In the flat centre joint of a folding rule, two cheeks fixed to one leg pinch a disc fixed to the other, and their friction holds the angle; this is the upper cheek, 5,000 a year. Seen from the pivot, its leg runs back with its measuring edge 20.4 mm out and has a 2.66 mm tongue 0.91 mm below its face; the pinched disc is 24.5 mm across and touches the cheek only outside a 15 mm circle, while the other leg's plates are cut away to a 25.2 mm circle. The pivot has a 2.96 mm shank and a flush 90 degree head 4.2 mm across, and pulls with about 150 N; the joint slips at up to 0.6 N m, should keep its grip through 0.03 mm of wear, must stop against the other leg's plates both straight and shut, and carries the edge's eighth-inch lines across it.

I make disc and wing in one piece of 0.91 mm brass strip, blanked, so no joint lies between the friction and the rivets. The disc is 24.5 mm across, matching the one it pinches and 0.35 mm clear of the other leg's plates. Held on a 15 mm ring and pulled at its centre by 150 N, it springs in by an estimated 0.06 mm, and that spring is what follows the wear.

The wing runs 43 mm along the leg and the full 20.4 mm to its edge. Its end shoulder, in line with the pivot, is the stop when the joint is straight, and its inner edge is the stop when it is shut. A 12.7 mm arch is cut from the far inner corner, with its horn rounded to 1.7 mm.

Six 2 mm rivet holes spread the torque over the wood. They and the 3 mm pivot hole are countersunk at 90 degrees so that nothing stands proud. Eighths are cut in from the outer edge.

The model, in CadQuery:

```python
"""Upper head plate."""

from math import gcd, radians, tan
import cadquery as cq

INCH = 25.4
NEAR = -1
LEG_W = 20.2
SEAM = 0.4  # between the inner edges of the two halves; the wood swells into it
HALF_W = LEG_W + SEAM / 2
SIXTEENTH = INCH / 16
TICK_L = {1: 4, 2: 5, 4: 7, 8: 9.5, 16: 17.5}  # by the sixteenths in the division
TICK_DEPTH = 0.3
VEE_ANGLE = 60
DISC_D, WING_T = 24.5, 0.91
DISC_GAP = 0.35  # round the discs
WING_L, ARCH_R, HORN_R = 43, 12.7, 1.7  # arch pattern
TAIL_RIVETS = [(-15.8, 3.2), (-4.8, 15)]
TONGUE_RIVETS = [(-22.8, 7), (-27.3, 3.5), (-20.6, 16.7), (-39.7, 16.7)]
WING_RIVETS = TAIL_RIVETS + TONGUE_RIVETS
WING_RIVET_D, WING_RIVET_HEAD = 2, 3  # as set, swollen to fill its holes
CENTRE_HOLE, CENTRE_HEAD = 3, 4.2


def divisions(length, fine_inches=0):
    """Place and length of each tick: sixteenths over fine_inches, then eighths."""
    return [(n * SIXTEENTH, TICK_L[gcd(n, 16)]) for n in range(1, round(length / SIXTEENTH))
            if n % 2 == 0 or n < 16 * fine_inches]


def sided(points, side):
    return [(x, side * y) for x, y in points]


def tick(x, length, side, edge, z):
    """A scribed line that runs in from the divided edge, in the upper face."""
    half = TICK_DEPTH * tan(radians(VEE_ANGLE / 2))
    return (
        cq.Workplane("XZ", origin=(x, side * edge, z))
        .polyline([(0, -TICK_DEPTH), (half, 0), (-half, 0)])
        .close()
        .extrude(side * length)
    )


def wing(side):
    arch = cq.Workplane("XY").center(-WING_L, 0).circle(ARCH_R).extrude(WING_T)
    return (
        cq.Workplane("XY")
        .center(-WING_L / 2, side * HALF_W / 2)
        .rect(WING_L, HALF_W)
        .extrude(WING_T)
        .cut(arch)
        .edges("|Z")
        .edges(cq.selectors.NearestToPointSelector((-WING_L, side * ARCH_R, WING_T / 2)))
        .fillet(HORN_R)
    )


side = NEAR
head = True

plate = wing(side)
if head:
    plate = plate.union(cq.Workplane("XY").circle(DISC_D / 2).extrude(WING_T))
else:
    plate = plate.cut(cq.Workplane("XY").circle(DISC_D / 2 + DISC_GAP).extrude(WING_T))

plate = (
    plate.faces(">Z")
    .workplane(origin=(0, 0, WING_T))
    .pushPoints(sided(WING_RIVETS, side))
    .cskHole(WING_RIVET_D, WING_RIVET_HEAD, 90)
)
if head:
    plate = (
        plate.faces(">Z")
        .workplane(origin=(0, 0, WING_T))
        .pushPoints([(0, 0)])
        .cskHole(CENTRE_HOLE, CENTRE_HEAD, 90)
    )

for x, length in divisions(WING_L):
    plate = plate.cut(tick(-x, length, side, HALF_W, WING_T))

result = plate
```
